- Backbone of an easel's sliding tray; it runs 1 mm in front of the mast. Datum: middle of its top back edge.
- A ledge 700 mm long and 15 mm high sits on its front, flush with the top. Six 3 mm countersunk screws enter it from behind, 7.5 mm down, at 125, 235 and 325 mm to each side.
- In front is a block 93 mm wide; behind are two guides, 18.5 to 46.5 mm from the centre. Their 4 mm screws pass at ±38.5 mm, 35 and 85 mm down.
- A pad 72 × 30 mm, 7.8 mm thick with its facing, lies between plate and mast, 60 mm down. An 8 mm screw pushes it from the front, through a nut in the block with a 16 mm flange facing the plate.
- A stop on the mast must reach up to 99 mm below the datum: a block 40 mm wide and, on top of it, a round rubber buffer 30 mm across and 34 mm high, on which the tray lands.
- Load: 100 N anywhere along the ledge. Humidity 30 to 70 %.
- 300 a year.

A wide, thin board that must stay flat through the seasons suits plywood better than solid wood. I use 12 mm sheet, cut on a router.

The plate is 700 mm long to back the whole ledge. It is 160 mm high over the middle 100 mm, where block and guides attach, and tapers to 50 mm at the ends. With 100 N at one end, bending at 200 mm from the centre, where 105 mm of height is left, is 15,000 / (12 × 105² / 6) = 0.7 MPa.

The pad lies in a pocket 73 × 31 mm and 8 mm deep, which leaves 4 mm of plywood in front. The screw passes through an 11 mm hole, small enough to keep the nut's flange shut in.

A notch 46 mm wide clears the stop by 3 mm a side. Inside corners are rounded for the cutter. The ledge screws are countersunk, with their heads 0.8 mm under the back face.

The model, in FreeCAD:

```python
"""Tray plate."""

import FreeCAD as App
import Part
from FreeCAD import Vector

EASE_R = 2  # back edges of mast, guides and tray plate; the others are sanded, and drawn sharp
LEDGE_SCREW = (3, 30)  # one more holds the buffer
TRAY_SCREW = (4, 60)
SUNK = 0.8  # heads lie under the back face
RAIL_H, RAIL_Z = 60, (235, 1275)
MAST_W = 58
STEM_W = 36
MAST_Z = RAIL_Z[0] - RAIL_H / 2
STOP_H = RAIL_H
BUFFER_H = 34
GUIDE_W = 28
SIDE_PLAY = 0.5  # at each side of the mast's stem; the guides are placed by their screw holes
SWELL_ROOM = 1  # more at each edge of the mast's front flange, which swells most
TRAY_GUIDE_SCREWS = (-35, -85, -205)  # from the guide's top
HOOK_W = (MAST_W - STEM_W) / 2
GUIDE_X = STEM_W / 2 + SIDE_PLAY
GUIDE_REBATE = HOOK_W + SWELL_ROOM
GUIDE_PILOT_X = (GUIDE_REBATE + GUIDE_W) / 2
TRAY_Z = 708
TRAY_DROP = 310  # travel down to the buffer
TRAY_W, PLATE_H, PLATE_END_H, PLATE_FLAT, PLATE_R = 700, 160, 50, 100, 3
PLATE_T = 12
LEDGE_T = 15
LEDGE_SCREW_X = (125, 235, 325)  # to each side
LEDGE_SCREWS = sorted((side * x, -LEDGE_T / 2) for side in (-1, 1) for x in LEDGE_SCREW_X)
LOCK_Z = -60
NOTCH_W, NOTCH_R = 46, 10  # passes the stop block, and leaves the buffer room to bulge
NOTCH_TOP = MAST_Z + STOP_H + BUFFER_H + TRAY_DROP - TRAY_Z
TRAY_SCREWS = [(side * (GUIDE_X + GUIDE_PILOT_X), z) for side in (-1, 1) for z in TRAY_GUIDE_SCREWS]
PLATE_HOLES = [(x, z) for x, z in TRAY_SCREWS if z > -PLATE_H]
PAD_W, PAD_H, PAD_R, PAD_POCKET = 72, 30, 10, 8  # in a pocket of the plate, its ends in front of the guides
T_NUT_HOLE_D = 11

Y = Vector(0, 1, 0)


def clearance_d(screw):
    return screw[0] + 0.5


def edges_along_y(shape):
    return [e for e in shape.Edges if abs(e.tangentAt(e.FirstParameter).y) > 0.999]


def rounded_block(width, thickness, height, radius, bottom):
    block = Part.makeBox(width, thickness, height, Vector(-width / 2, 0, bottom))
    return block.makeFillet(radius, edges_along_y(block))


def hole(x, z, diameter):
    return Part.makeCylinder(diameter / 2, PLATE_T + 2, Vector(x, -1, z), Y)


notch = rounded_block(NOTCH_W, PLATE_T, PLATE_H, NOTCH_R, NOTCH_TOP - PLATE_H)
pocket_h = PAD_H + 2 * SIDE_PLAY
pocket = rounded_block(PAD_W + 2 * SIDE_PLAY, PAD_POCKET, pocket_h, PAD_R, LOCK_Z - pocket_h / 2)

outline = [
    (-TRAY_W / 2, 0),
    (TRAY_W / 2, 0),
    (TRAY_W / 2, -PLATE_END_H),
    (PLATE_FLAT / 2, -PLATE_H),
    (-PLATE_FLAT / 2, -PLATE_H),
    (-TRAY_W / 2, -PLATE_END_H),
]
wire = Part.makePolygon([Vector(x, 0, z) for x, z in outline + outline[:1]])
plate = Part.Face(wire).extrude(Y * PLATE_T)
plate = plate.makeFillet(PLATE_R, edges_along_y(plate))
plate = plate.cut(notch)

notch_mouth = [
    e
    for e in edges_along_y(plate)
    if abs(e.Vertexes[0].X) < NOTCH_W / 2 + 1 and abs(e.Vertexes[0].Z + PLATE_H) < 1
]
plate = plate.makeFillet(PLATE_R, notch_mouth)

back_edges = [e for e in plate.Edges if all(abs(v.Y) < 1e-5 for v in e.Vertexes)]
plate = plate.makeFillet(EASE_R, back_edges)
plate = plate.cut(pocket)

holes = [hole(0, LOCK_Z, T_NUT_HOLE_D)]
holes += [hole(x, z, clearance_d(TRAY_SCREW)) for x, z in PLATE_HOLES]
head_r = LEDGE_SCREW[0] + SUNK
for x, z in LEDGE_SCREWS:
    countersink = Part.makeCone(head_r, 0, head_r, Vector(x, 0, z), Y)
    holes.append(hole(x, z, clearance_d(LEDGE_SCREW)).fuse(countersink))

result = plate.cut(holes).removeSplitter()
Part.show(result)
```
